Each wheel of a small robot slides on upright rods, and a coil spring round every rod presses the wheel down. A seat is needed at both ends of each spring, the same piece above and below.

Sizes are from the rod's axis:
- Rod: 12 mm, hardened and ground. The lower seat travels along it, 15 mm down and 10 mm up.
- Spring: 20 mm outside, 2 mm wire, 2.07 N/mm, 72 mm free. It should stand at 48 mm when the robot is at rest.
- Below: a ball bushing's flange, 27 mm across its flats. Nothing may touch the seal inside 21 mm diameter.
- Above: a flat steel bridge, 54 mm over the flange at rest.
- The spring mustn't rub on the rod.
- Indoors, -15 to 45 °C, no greasing. 2,400 a year.

The 54 mm gap less the 48 mm spring leaves 3 mm for each seat. Acetal suits it, as it slides dry on a ground rod and doesn't scratch it. A round piece this small is turned from bar.

The bore is 12.4 mm, so the seat follows the rod without gripping. A spigot of 15.6 mm, 5 mm high and chamfered, fits in the spring's 16 mm bore and keeps the coils off the rod.

The rim is 26 mm across, just inside the flange's flats. Underneath, the seat is relieved by 0.5 mm out to 21 mm diameter, so only the rim bears and the seal stays free. The spring then pushes inside the ring that supports it. At full upward travel it gives 34 x 2.07 = 70 N. Over the 2.5 mm left above the relief that is a shear of 0.4 MPa, which acetal carries easily.

The part in build123d (millimetres):

```python
"""Spring seat. Centres a spring's end on the rod. Its rim bears on the bushing's flange, clear of the seal, or on the bridge."""

from build123d import *

ROD_D = 12
BUSH_SEAT = 21
SPRING_WIRE = 2
SPRING_D = 20
SEAT_D, SEAT_T, SEAT_RELIEF, SEAT_SPIGOT, SEAT_PLAY = 26, 3, 0.5, 5, 0.2


def turned(*points):
    """The half section of a round piece, from points (radius, z)."""
    return Face(Wire.make_polygon([(r, 0, z) for r, z in points]))


bore, spigot, top = ROD_D / 2 + SEAT_PLAY, SPRING_D / 2 - SPRING_WIRE - SEAT_PLAY, SEAT_T + SEAT_SPIGOT
with BuildPart() as part:
    revolve(turned((bore, SEAT_RELIEF), (BUSH_SEAT / 2, SEAT_RELIEF), (BUSH_SEAT / 2, 0), (SEAT_D / 2, 0), (SEAT_D / 2, SEAT_T),
                   (spigot, SEAT_T), (spigot, top - 0.5), (spigot - 0.5, top), (bore, top)))

result = part.part
```
